- Window for a small camera under the chin of a toy robot. The camera looks down at picture cards on the table.
- Datum: centre of the seat's mouth in the shell; z outward along the camera's axis (mm).
- Seat in the shell: a cone 10.1 across at z 0, sides 33° from the axis, with its floor 8.3 across at z −1.4. Behind that, the 8.3 hole runs on at 32° to the axis, as far as the wall's inner face at about z −2.4.
- Camera: body 8.5 square, barrel 4.5 across and 2.2 long. It has no other mount, so this part must centre and space it.
- Its focus is fixed and set without a window. The window must not shift it.
- Fingers will touch the front; dry rooms.
- 30,000 a year.

Clear acrylic, injection moulded, makes window, bezel and camera mount in one piece.

A domed front with a flat back would act as a lens and spoil the set focus. So the back is hollow too. With an outer radius of 6.8 mm and 1.3 mm of thickness, the power cancels at an inner radius of 6.8 − 1.3 × (1 − 1/1.49) = 6.37 mm. The dome's crown stands only 0.1 mm proud of the bezel.

The bezel is 9.6 mm across, with a 33° cone that centres itself in the seat and leaves a thin gap for adhesive. Behind it a tube, 6.7 mm outside, takes the barrel in a 4.6 mm bore. It stays slimmer than the 8.3 mm hole because that hole slants away. The tube ends at z −4.5, where the camera's body rests on it, and the barrel's tip stays clear of the window.

The gate is on the bezel's edge, away from the optical part.

The part in OpenSCAD (millimetres):

```openscad
// Chin lens. A domed window in a bezel; its hollow side cancels the dome, so that it has no power and the camera keeps its focus.

$fn = 96;

BARREL_D = 4.5;
CHIN_D = 10;
CHIN_SEAT = 1.4;
CHIN_CONE = 33;
CHIN_TUBE = 6.7;
CHIN_L = 4.5;
// the chin's window: outer radius, thickness, crown over the bezel
DOME_R = 6.8;
DOME_T = 1.3;
DOME_TOP = 0.1;
ACRYLIC_INDEX = 1.49;

r = CHIN_D / 2;
tube = CHIN_TUBE / 2;
bore = BARREL_D / 2 + 0.05;
inner_r = DOME_R - DOME_T * (1 - 1 / ACRYLIC_INDEX);
under = DOME_TOP - DOME_T;
steps = 24;

// Point on a dome's arc, from its crown (t = 0) to its edge at the bore (t = 1)
function dome(radius, crown, t) =
    let (a = t * asin(bore / radius))
    [radius * sin(a), crown - radius + radius * cos(a)];

rotate_extrude()
    polygon(concat(
        [for (i = [0:steps]) dome(DOME_R, DOME_TOP, i / steps)],
        [
            [bore + 0.4, 0],
            [r - 0.2, 0],
            [r - 0.2, -0.3],
            [r - CHIN_SEAT * tan(CHIN_CONE), -CHIN_SEAT],
            [tube, -CHIN_SEAT],
            [tube - 0.03, -CHIN_L],
            [bore + 0.03, -CHIN_L]
        ],
        [for (i = [steps:-1:0]) dome(inner_r, under, i / steps)]
    ));
```
